Inside a parcel vehicle's nose, the right edge of a plastic front panel must be tied to a steel cross tube, at two heights with the same geometry. From the hole in the tube's underside, through which an M6 screw comes down from above, the panel's rear edge lies 65 mm forward, and there its flat inner face is 37 mm outboard; that face leans inward by 5.8° going down and by 3° going forward. The panel and its sensors weigh 4 kg on four such points and are shaken at 3 g, so each takes about 30 N; the panel must come off for service, and 40 pieces a year are needed.

The piece links a face that slopes two ways to a level seat, and only 40 are needed, so it is printed in nylon with the slopes built in.

A pad of 44 × 40 mm is bonded to the panel and starts 4 mm ahead of its rear edge. Its outer face is cut to the panel's plane, so its thickness runs from about 4 to 11 mm. From its top a web 44 mm wide and 18 mm high leads inboard, and an arm 24 mm wide and as high runs back under the tube to 9 mm past the screw.

The arm's top is the seat. An 8 mm hole, 12 mm deep, takes a heat-set M6 insert, since a thread in bare nylon would wear with repeated removal.

30 N on about 91 mm of arm is 2.7 N m. At the insert's hole the section modulus is about 950 mm³, so that is 3 MPa, far below what nylon bears. The section is set by the room round the insert.

The model, in CadQuery:

```python
"""Right shield cleat; the shield is the front panel.

Drawn at the upper of its two places, in the vehicle's coordinates: x runs rearward, y to the right and z up.
The screw's hole in the tube's underside lies at (-580, 350, 890).
"""

import math
import cadquery as cq

FLANK_Y, DOOR_Y = 440, 405
EAVE_Z = 1020
INSERT_D, INSERT_L = 8, 10  # heat-set, M6
SHIELD_WALL = 2.8
SHIELD_BACK_X = -645
SHIELD_SIDE = ((338, 380), (DOOR_Y - 2, EAVE_Z))  # y, z along its rim
DRAFT = 3
CLEAT_W, CLEAT_H = 24, 18
LIGHT_TUBE = 20
POST_X = (-560, 595)
TIE_Z = 900
SHIELD_SCREW_Y = 350


def block(x0, x1, y0, y1, z0, z1):
    return cq.Workplane("XY", origin=(x0, y0, z0)).box(x1 - x0, y1 - y0, z1 - z0, centered=False)


def shield_side():
    """The plane of the shield's side, facing outward."""
    (y0, z0), (y1, z1) = SHIELD_SIDE
    a = cq.Vector(SHIELD_BACK_X, y0, z0)
    b = cq.Vector(SHIELD_BACK_X, y1, z1)
    c = cq.Vector(SHIELD_BACK_X - 100, y1 - 100 * math.tan(math.radians(DRAFT)), z1)
    return cq.Plane(origin=a, xDir=b - a, normal=(c - a).cross(b - a))


top, y = TIE_Z - LIGHT_TUBE / 2, SHIELD_SCREW_Y
nose_tie_x = POST_X[0] - LIGHT_TUBE
x0, x1 = SHIELD_BACK_X - 48, SHIELD_BACK_X - 4

outside = cq.Workplane(shield_side()).workplane(offset=-SHIELD_WALL).rect(2000, 2000).extrude(100)
insert_hole = cq.Workplane("XY", origin=(nose_tie_x, y, top)).circle(INSERT_D / 2).extrude(-(INSERT_L + 2))

result = (
    block(x0, x1, y + 26, FLANK_Y, top - 40, top)
    .union(block(x0, x1, y, y + 30, top - CLEAT_H, top))
    .union(block(x0, nose_tie_x + 9, y - CLEAT_W / 2, y + CLEAT_W / 2, top - CLEAT_H, top))
    .cut(outside)
    .cut(insert_hole)
)
```
